Belly and landing feet of a 24 g toy quadcopter. Datum: floor, drone's centre, nose toward -x.

- Supports an X-shaped board, 0.8 mm thick, underside at z = 11.6. Arms lie on the diagonals, motors 36 mm out.
- Must survive a 1 m fall on its back, which pushes the motors toward the feet.
- Four 1.4 mm screws, heads 2.7 mm, 14.9 mm out on the diagonals, thread into the shell above.
- Each motor pod has an outward barb to hold: 2.4 wide, 5.55 mm from the motor's axis, top at z = 14.8.
- Motor wires loop down to z = 6.7 under each motor.
- Charging pins, 1.3 mm, at x = 0 and -6, end at z = 2.5.
- Sensor sleeves, 5.2 mm, at y = ±7.7, have shoulders at z = 7.4.
- Four 1.8 mm lenses, fixed to the board, look out along the diagonals, 34° down, on axes that pass 21.2 mm out at z = 6.1. Each is the front of a beacon receiver, whose body is 3.2 wide, 2.2 high and 1.0 thick.
- Tail socket: 4.4 wide, 3.0 deep under the board.
- 100,000 a year.

The fall on the back decides the arms. They are solid keels under the board, 5.0 mm wide and 2.8 mm deep near the body, tapering to 4.0 by 1.9 mm at the motor.

One ABS moulding, with walls of about 1 mm, carries everything. Under each motor a cup holds the wire loop and stands on three 2 mm legs that meet at the floor. Outside each cup rises a latch, a loop 0.9 mm thick, that springs 0.31 mm over the pod's barb. Its legs are cut flat inside so that they bend as strips.

The screw heads sit in wells on 1.2 mm of plastic under the board. The lenses are already on the board when this shell goes on, so each hood has a 2 mm slot, open at the top, that slides past its lens. The belly lies at z = 3.6, which lets the charging pins stand out by 1.1 mm. The gate is in a dimple in the belly, with the wall raised behind it.

CAD program (CadQuery, mm):

```python
"""Lower shell."""

from math import radians, tan
import cadquery as cq

ARM = 36
ROTORS = {"front left": (225, 1), "front right": (135, -1), "rear right": (45, 1), "rear left": (315, -1)}  # arm's angle, hand (1: anticlockwise from above)
BOARD_Z, BOARD_T = 11.6, 0.8
DECK = BOARD_Z + BOARD_T
WALL = 1.0
DRAFT, SHUT = 1, 3  # degrees: on walls, and where steel shuts on steel
PLAY = 0.1
MARGIN = 0.2
RIM = (19.2, (16.6, 9.7), (9.0, 10.5), (7.0, 12.3), (16.4, 9.7), 17.4)
LOWER_ROWS = [(BOARD_Z, *RIM),
              (10.2, 18.4, (16.0, 9.5), (8.9, 10.3), (6.9, 12.2), (16.3, 9.5), 17.3),
              (8.0, 15.6, (13.7, 8.6), (8.7, 9.9), (6.8, 11.9), (15.2, 8.8), 16.9),
              (6.4, 13.6, (12.2, 7.2), (7.6, 8.8), (2.8, 11.7), (13.2, 7.4), 14.8),
              (3.6, 9.6, (8.6, 4.8), (5.4, 5.4), (1.8, 6.6), (8.8, 4.8), 9.8)]  # the belly's plan
LOWER_WALLS = [(0, 1.0), (0.3, 1.0), (0.5, 1.0), (0.7, 0.9), (1.1, 0.4)]  # each row's rise and inset inside
BELLY_GATE_X, BELLY_GATE_D, BELLY_GATE_DEEP = 4, 2.4, 0.7  # the dimple where the sprue is cut off
ARM_ROWS = [(10, 3.4, 20.3), (16, 2.9, 18.8), (21, 2.5, 17.3), (27, 2.1, 16.0), (32, 2.0, 15.6)]
KEEL_ROWS = [(20, 3.0, 7.4), (24, 2.5, 8.8), (28, 2.1, 9.4), (32.5, 2.0, 9.7)]  # x along the arm, half width, bottom of the keel
HOOD_PLAN = ((10, 4.3), (22.3, 3.0))  # x, half width
HOOD_TIP, HOOD_BROW, HOOD_HEEL, HOOD_R = (19.2, 3.1), (22.1, 7.4), (10, 10.6), 0.9
LENS_AT = 0.7
LENS_D = 1.8
LENS_SLOT_X = 22.9  # the slot down which the lens passes as the lower shell goes on
RECEIVER = (2.2, 3.2, 1.0)
RECEIVER_X = 18.4
SCREW_X = 14.9
SCREW_Z = 10.4
CLEAR_D = 1.8
WELL_D = 3.1
POD_R = 5.1
BARB_W, BARB_Z, BARB_R, BARB_SLOPE = 2.4, 14.8, 5.55, 15  # behind the latch, which snaps over its sloping top with MARGIN to spare
CUP = ((4.9, 9), (4.4, 6.5))
FOOT = ((4.2, 6.5), (4.0, 4.6), (3.5, 2.6), (2.7, 1.0), (1.5, 0))
FOOT_INSIDE = ((3.2, 6.2), (2.6, 3.1), (1.5, 1.1))
LEG_W, LEGS = 2.0, 3
LATCH_R, LATCH_T, LATCH_W, LATCH_Z = 5.2, 0.9, 5.4, (11.0, 16.0)
LATCH_FLAT = 4.7  # the legs' inner edges are cut back to here, so that they bend as flat strips
SENSOR_Y = 7.7
SENSOR_BOSS = (7.1, 4.4, 7.4)
BAFFLE_D = 5.2
PIN_X = (0, -6)
PIN_D = 1.3
SOCKET = (6.4, 4.4, 3.0)
SOCKET_X = 16.9
BOARD_INSET, ROUTER_R = WALL + MARGIN, 0.7


def on_arm(angle, x=0, z=0):
    return cq.Location((0, 0, 0), (0, 0, 1), angle) * cq.Location((x, 0, z))


ARMS = [on_arm(angle) for angle, _ in ROTORS.values()]
PODS = [on_arm(angle, ARM) for angle, _ in ROTORS.values()]


def placed(part, places):
    """A copy of the part at each place."""
    return cq.Workplane("XY").newObject([part.val().moved(place) for place in places])


def cones(bottom_r, top_r, height, points):
    """Upright cones that stand on the points."""
    return cq.Workplane("XY").newObject([cq.Solid.makeCone(bottom_r, top_r, height, cq.Vector(*point)) for point in points])


def slope(angle):
    return tan(radians(angle))


def both_sides(half):
    """A closed outline from its half on +y."""
    return [*half, *((x, -y) for x, y in reversed(half))]


def plan(z, nose, front, root, cheek, rear, tail, inset=0.0):
    """The body seen from above: a round nose and tail, and a cheek on each flank."""
    half = [(-front[0] + inset * 0.8, front[1] - inset), (-root[0] + inset * 0.4, root[1] - inset), (-cheek[0] + inset * 0.4, cheek[1] - inset),
            (cheek[0] - inset * 0.4, cheek[1] - inset), (root[0] - inset * 0.4, root[1] - inset), (rear[0] - inset * 0.9, rear[1] - inset)]
    other = [(x, -y) for x, y in reversed(half)]
    return (
        cq.Workplane("XY", origin=(0, 0, z))
        .polyline(half)
        .threePointArc((tail - inset, 0), other[0])
        .polyline(other)
        .threePointArc((inset - nose, 0), half[0])
        .close()
    )


def hull(rows, walls=None):
    """The faceted body through its rows; with walls, the room inside it."""
    sections = [plan(z + rise, *row, inset).val() for (z, *row), (rise, inset) in zip(rows, walls or [(0, 0)] * len(rows))]
    return cq.Workplane(obj=cq.Solid.makeLoft(sections, True))


def side_prism(points, half_width):
    """An outline in x and z, as wide as given to both sides."""
    return cq.Workplane("XZ").polyline(points).close().extrude(half_width, both=True)


def tapered(x, y, length, width, z0, z1, angle):
    """A block that narrows from z0 toward z1."""
    return cq.Workplane("XY", origin=(x, y, z0)).rect(length, width).extrude(z1 - z0, taper=angle)


def turned(points):
    """An outline in radius and z, turned about z."""
    return cq.Workplane("XZ").polyline(points).close().revolve(360, (0, 0, 0), (0, 1, 0))


def hood_plan(z, inset=0.0):
    (x0, half0), (x1, half1) = HOOD_PLAN
    return cq.Workplane("XY", origin=(0, 0, z)).polyline(both_sides([(x0, half0 - inset), (x1 - inset, half1 - inset)])).close()


def board(gap=0.0):
    """The flight board: the body's plan and four arms, each ending in a disc under its motor. Its cut edge lies just behind the mouldings'."""
    grow = gap - PLAY
    level = cq.Workplane("XY", origin=(0, 0, BOARD_Z))
    arm = level.polyline(both_sides([(x, half + grow) for x, half, _ in ARM_ROWS])).close().extrude(BOARD_T)
    disc = cq.Workplane("XY", origin=(0, 0, BOARD_Z)).circle(POD_R + grow).extrude(BOARD_T)
    blank = plan(BOARD_Z, *RIM, BOARD_INSET - gap).extrude(BOARD_T).union(placed(arm, ARMS)).union(placed(disc, PODS))
    # the router leaves the inside corners round
    outline = blank.faces(">Z").wires().val()
    outline = outline.offset2D(ROUTER_R - gap)[0].offset2D(gap - ROUTER_R)[0]
    return cq.Workplane("XY").add(outline).toPending().extrude(-BOARD_T)


def hood(inset=0.0):
    """The wedge under each arm's root that shades a beacon receiver; with an inset, its room."""
    (x0, _), (x1, _) = HOOD_PLAN
    top = BOARD_Z + 2
    side = cq.Workplane("XZ").polyline([HOOD_HEEL, HOOD_TIP, HOOD_BROW, (x1, BOARD_Z), (x1, top), (x0, top)]).close()
    if inset:
        side = side.offset2D(-inset, "intersection")
    wedge = side.extrude(5, both=True).edges("<Z").fillet(HOOD_R - inset / 2)
    return wedge.intersect(hood_plan(BOARD_Z + inset, inset).extrude(-BOARD_Z, taper=SHUT))


def hood_room():
    """It is no wider than the receiver needs: the hood's flanks carry the keel."""
    return hood(WALL).intersect(tapered(RECEIVER_X, 0, HOOD_PLAN[1][0], RECEIVER[1] + 1, DECK, HOOD_TIP[1], 2))


def keel():
    """The lower shell's arm. It is solid: with the board it alone bears a push down on the pod."""
    sections = []
    for x, half, bottom in KEEL_ROWS:
        side = [(half, BOARD_Z), (half - 0.1, bottom + 0.4), (half - 0.5, bottom)]
        outline = [*((-y, z) for y, z in side), *reversed(side)]
        sections.append(cq.Workplane("YZ", origin=(x, 0, 0)).polyline(outline).close().val())
    return cq.Workplane(obj=cq.Solid.makeLoft(sections))


def foot():
    """A cup on three legs that meet at the floor."""
    top = FOOT[0][1]
    leg = tapered(POD_R / 2 - MARGIN, 0, POD_R, LEG_W + 0.1, top, -1, DRAFT)
    legs = leg
    for i in range(1, LEGS):
        legs = legs.union(leg.rotate((0, 0, 0), (0, 0, 1), i * 360 / LEGS))
    cage = (
        cq.Workplane("XZ")
        .spline(FOOT)
        .lineTo(0, 0)
        .lineTo(0, top)
        .close()
        .revolve(360, (0, 0, 0), (0, 1, 0))
        .rotate((0, 0, 0), (0, 0, 1), 180 / LEGS)
        .intersect(legs)
    )
    cup = (
        cq.Workplane("XZ")
        .spline([(POD_R, BOARD_Z), *CUP])
        .lineTo(0, top)
        .lineTo(0, BOARD_Z)
        .close()
        .revolve(360, (0, 0, 0), (0, 1, 0))
    )
    return cup.union(cage)


def foot_room():
    return turned([(0, BOARD_Z + 0.5), (POD_R - WALL + 0.03, BOARD_Z + 0.5), (CUP[0][0] - WALL, CUP[0][1]), *FOOT_INSIDE, (0, FOOT_INSIDE[-1][1])])


def barb_top(x):
    return BARB_Z + (BARB_R - x) * slope(BARB_SLOPE)


def latch_window():
    inner, outer, low = LATCH_R - 1.2, LATCH_R + 2.2, LATCH_Z[0] - 1.2
    window = side_prism([(inner, low), (outer, low), (outer - 0.3, barb_top(outer - 0.3) + MARGIN), (inner, barb_top(inner) + MARGIN)], LATCH_W)
    return window.intersect(tapered(LATCH_R, 0, POD_R, BARB_W + 1, low, LATCH_Z[1], SHUT))


def latch():
    """The loop that springs over the pod's barb."""
    low, high = LATCH_Z
    out = LATCH_R + LATCH_T
    loop = turned([(POD_R - 0.5, low - 0.9), (out - 0.06, low), (out + 0.03, BOARD_Z), (out, high), (LATCH_R + 0.2, high), (LATCH_R + 0.04, high - 0.4), (LATCH_R, BOARD_Z), (POD_R - 0.5, BOARD_Z)])
    front = (
        cq.Workplane("YZ")
        .polyline([(-LATCH_W / 2 + 0.1, low - 1.2), (LATCH_W / 2 - 0.1, low - 1.2), (LATCH_W / 2, BOARD_Z), (LATCH_W / 2 - 0.15, high), (-LATCH_W / 2 + 0.15, high), (-LATCH_W / 2, BOARD_Z)])
        .close()
        .extrude(out + 1)
        .edges("|X and >Z")
        .fillet(0.6)
    )
    return (
        loop.intersect(front)
        .cut(latch_window())
        .cut(side_prism([(0, BOARD_Z), (LATCH_FLAT, BOARD_Z), (LATCH_FLAT + 0.05, high), (0, high)], LATCH_W))
    )


def lens_slot():
    """Open at the top, so that the lower shell passes over the receiver, which stands on the board."""
    width, inner = LENS_D + 2 * PLAY, RECEIVER_X + 1
    slot = (
        cq.Workplane("XY", origin=((inner + LENS_SLOT_X) / 2 - 0.5, 0, HOOD_TIP[1]))
        .placeSketch(cq.Sketch().rect(LENS_SLOT_X - inner + 1, width).vertices().fillet(0.9))
        .extrude(DECK - HOOD_TIP[1], taper=-DRAFT / 2)
    )
    # it ends square to the hood's face, at the lens's lower edge
    tip, brow = cq.Vector(HOOD_TIP[0], 0, HOOD_TIP[1]), cq.Vector(HOOD_BROW[0], 0, HOOD_BROW[1])
    up = (brow - tip).normalized()
    end = tip + (brow - tip) * LENS_AT - up * (width / 2)
    above = cq.Workplane(cq.Plane(end, cq.Vector(0, 1, 0), up)).rect(40, 40).extrude(40)
    return slot.intersect(above)


def socket_notch():
    return tapered(SOCKET_X, 0, 4.4, SOCKET[1] + 1, DECK + 1, BOARD_Z - SOCKET[2] - MARGIN, SHUT)


def lower_skin():
    across, bottom, _ = SENSOR_BOSS
    skin = (
        hull(LOWER_ROWS)
        .union(placed(hood(), ARMS))
        .union(placed(keel(), ARMS))
        .union(placed(foot(), PODS))
        .union(cones(across / 2 - 0.05, across / 2 + 0.05, 4, [(0, SENSOR_Y, bottom), (0, -SENSOR_Y, bottom)]))
        .cut(cones(BAFFLE_D / 2 + 0.4, BAFFLE_D / 2 + 0.3, 1, [(0, SENSOR_Y, bottom - 1), (0, -SENSOR_Y, bottom - 1)]))
    )
    # screw wells
    return skin.cut(placed(cones(WELL_D / 2 + 0.12, WELL_D / 2, SCREW_Z, [(SCREW_X, 0, 0)]), ARMS))


def lower_room():
    across, bottom, top = SENSOR_BOSS
    belly = LOWER_ROWS[-1][0]
    room = (
        hull([(BOARD_Z + 0.5, *RIM), *LOWER_ROWS[1:]], LOWER_WALLS)
        .union(placed(hood_room(), ARMS))
        .union(placed(foot_room(), PODS))
    )
    # bosses round the screw wells, joined to both walls of the hood
    boss = (
        cq.Workplane("XY", origin=(SCREW_X, 0, DECK + 1))
        .placeSketch(cq.Sketch().rect(WELL_D + 1.8, 2 * HOOD_PLAN[0][1] - 1.2).vertices().fillet(2.2))
        .extrude(-DECK, taper=-DRAFT / 2)
    )
    screw_hole = cq.Workplane("XY", origin=(SCREW_X, 0, SCREW_Z)).circle(CLEAR_D / 2).extrude(2)
    room = room.cut(placed(boss, ARMS)).union(placed(screw_hole, ARMS))
    # seats of the baffles, and guides of the charge pins
    room = (
        room.cut(cones(across / 2, across / 2 - 0.08, top - belly, [(0, SENSOR_Y, belly), (0, -SENSOR_Y, belly)]))
        .union(cones(BAFFLE_D / 2 + 0.02, BAFFLE_D / 2 + 0.07, top - bottom, [(0, SENSOR_Y, bottom), (0, -SENSOR_Y, bottom)]))
        .union(cones(PIN_D / 2 + MARGIN, PIN_D / 2 + 0.6, WALL + 0.3, [(x, 0, belly) for x in PIN_X]))
        .union(socket_notch())
    )
    # the wall is raised behind the gate
    return room.cut(cones(BELLY_GATE_D, BELLY_GATE_D / 4, BELLY_GATE_DEEP, [(BELLY_GATE_X, 0, belly + WALL)]))


def make_lower_shell():
    # a lip round the board, which ends just short of the upper shell
    lip = (
        plan(BOARD_Z, *RIM)
        .extrude(BOARD_T - MARGIN)
        .union(placed(hood_plan(BOARD_Z).extrude(BOARD_T - MARGIN), ARMS))
        .cut(board(MARGIN))
    )
    return (
        lower_skin()
        .union(lip)
        .union(placed(latch(), PODS))
        .cut(lower_room())
        .cut(placed(lens_slot(), ARMS))
        .cut(cones(BELLY_GATE_D / 2, 0, BELLY_GATE_DEEP, [(BELLY_GATE_X, 0, LOWER_ROWS[-1][0])]))
    )


result = make_lower_shell()
```
